- Carries a depth camera that looks forward and 40° upward, to watch for obstacles at the height of a robot's screen.
- Datum: midway between two rear M4 screws, on the mounting surface; x forward, z up, in mm.
- Mounting surface: two flat strips, from 56 to 78 either side of the middle. M4 screws at x = 0 and 30, y = ±69.
- Air and leads rise between the strips: keep that opening clear from x = -8 to 43.
- Camera: 90 x 25 x 25, 80 g. The centre of its back face is at x = 37, z = 37, with M3 threads at y = ±22.5. A plug leaves the back face from y = -34 to -42.
- The view must hold its angle while the robot drives over joints in the floor.
- 200 a year, indoors.

With 80 g to carry, the angle matters more than strength. One piece of 2 mm DC01, laser cut and zinc plated, gives it by its bends.

Two feet, 22 mm wide and 54 mm long, take two screws each. They are joined only by an upright web at their front, x = 44 to 46, so the opening between them stays free. The web starts 8 mm up between the feet.

Above the web the sheet narrows to 64 mm and leans back 40 degrees as the camera's flange. At 32 mm from the middle it ends 2 mm short of the plug. The two 3.4 mm holes match the camera's threads.

The flange is bent first, then both feet in one stroke, which keeps them in one plane.

The part in CadQuery (millimetres):

```python
"""Upper camera bracket. Stands with two feet on the two mounting strips, and leans its flange back.

The brief's datum is at x = 316 here; y and z are the same.
"""

import math
import cadquery as cq

BAND_Z = 297
CLEAR = {3: 3.4, 4: 4.5, 5: 5.5, 6: 6.6, 8: 9}  # ISO 273 medium
SIDES = (-1, 1)
BRACKET_T, BRACKET_R = 2, 2.5
HANGER_HALF, HANGER_BOLTS = 56, [(x, s * 69) for x in (316, 346) for s in SIDES]
EYE_HOLES = 45
UPPER_EYE_X = 353
UPPER_EYE_Z = 336
UPPER_EYE_TILT = 40
EYE_FLANGE_HALF = 32
EYE_FLANGE_UP = 11
UPPER_BRACKET_X = (308, 362)
Y = cq.Vector(0, 1, 0)


def along_y(*points):
    """Selects the edges centred on these (x, z) points of the section."""
    selector = cq.selectors.NearestToPointSelector((points[0][0], 0, points[0][1]))
    for x, z in points[1:]:
        selector = selector + cq.selectors.NearestToPointSelector((x, 0, z))
    return selector


tilt = math.radians(UPPER_EYE_TILT)
UPPER_EYE_WAY = cq.Vector(math.cos(tilt), 0, math.sin(tilt))

(heel, front), half = UPPER_BRACKET_X, HANGER_BOLTS[1][1] + 9
back, up = cq.Vector(UPPER_EYE_X, 0, UPPER_EYE_Z - BAND_Z - BRACKET_T), UPPER_EYE_WAY.cross(Y)
knee, tip = back + up * ((front - back.x) / up.x), back + up * EYE_FLANGE_UP
inner_tip = tip - UPPER_EYE_WAY * BRACKET_T

# The corners of the folded sheet, outside and inside
outer = [(front, 0), (front, knee.z)]
inner = [
    (front - BRACKET_T, BRACKET_T),
    (front - BRACKET_T, knee.z - BRACKET_T * math.tan(tilt / 2)),
]

bracket = (
    cq.Workplane("XZ")
    .polyline(
        [(heel, 0), *outer, (tip.x, tip.z), (inner_tip.x, inner_tip.z), *reversed(inner), (heel, BRACKET_T)]
    )
    .close()
    .extrude(half, both=True)
    .edges(along_y(*inner))
    .fillet(BRACKET_R)
    .edges(along_y(*outer))
    .fillet(BRACKET_R + BRACKET_T)
)

# The gap between the feet
gap = (
    cq.Workplane("YZ", origin=(heel, 0, 4))
    .rect(2 * HANGER_HALF, 8)
    .extrude(front - heel)
)

# The flange is narrower than the feet
low, high = knee.z - 6, 2 * tip.z
flange_sides = (
    cq.Workplane("YZ", origin=(heel, 0, (low + high) / 2))
    .pushPoints([(s * (EYE_FLANGE_HALF + half) / 2, 0) for s in SIDES])
    .rect(half - EYE_FLANGE_HALF, high - low)
    .extrude(front - heel)
)

bolt_holes = (
    cq.Workplane("XY")
    .pushPoints(HANGER_BOLTS)
    .circle(CLEAR[4] / 2)
    .extrude(BRACKET_T)
)
eye_holes = (
    cq.Workplane(cq.Plane(origin=back, xDir=Y, normal=UPPER_EYE_WAY * -1))
    .pushPoints([(s * EYE_HOLES / 2, 0) for s in SIDES])
    .circle(CLEAR[3] / 2)
    .extrude(BRACKET_T)
)

result = bracket.cut(gap).cut(flange_sides).cut(bolt_holes).cut(eye_holes)
```
